Inside a granulator's hopper, a sloping steel panel takes the blows of scrap thrown in by hand, and it is carried by the cleaning door behind it so that both swing out together. This part joins the two, 280 mm to each side of the middle. The panel is 6 mm thick, 631 mm wide and 358 mm long up its slope; from its lower front edge as datum, the door's upright inner face lies 60 mm behind, and the panel leans toward it by 5.9 degrees. Eighty are needed a year.

The panel weighs 631 x 358 x 6 mm³ x 7.85 g/cm³ = 10.6 kg and is struck from the front. The rib stands on edge between panel and door, so each blow runs through it in its own plane, where a plate is stiffest.

It is a flat piece of 8 mm S235, laser-cut and welded to both. One long edge is upright against the door and the other leans with the panel, so it tapers from 52 mm at the foot to 21 mm at the head. Cut to this angle, it also sets the panel's slope while it is welded.

It is 298 mm high. It begins 20 mm above the panel's lower edge and stops 38 mm short of the upper one, which leaves room to carry the welds round its ends.

The part in CadQuery (millimetres):

```python
"""Panel rib."""

import math
import cadquery as cq


def turned(point, angle):
    c, s = math.cos(math.radians(angle)), math.sin(math.radians(angle))
    return (point[0] * c - point[1] * s, point[0] * s + point[1] * c)


def heading(start, end):
    return math.degrees(math.atan2(end[1] - start[1], end[0] - start[0]))


WALL = 6
HOPPER_BACK = 598
IMPACT_PLATE = ((544, 1892), (592, 2360))
PANEL_RIB = (20, 320)
RIB_T = 8

back = [turned((along, -WALL), heading(*IMPACT_PLATE)) for along in PANEL_RIB]

result = (
    cq.Workplane("XY")
    .polyline([*back, *[(HOPPER_BACK + WALL - IMPACT_PLATE[0][0], z) for _, z in back[::-1]]])
    .close()
    .extrude(RIB_T)
)
```
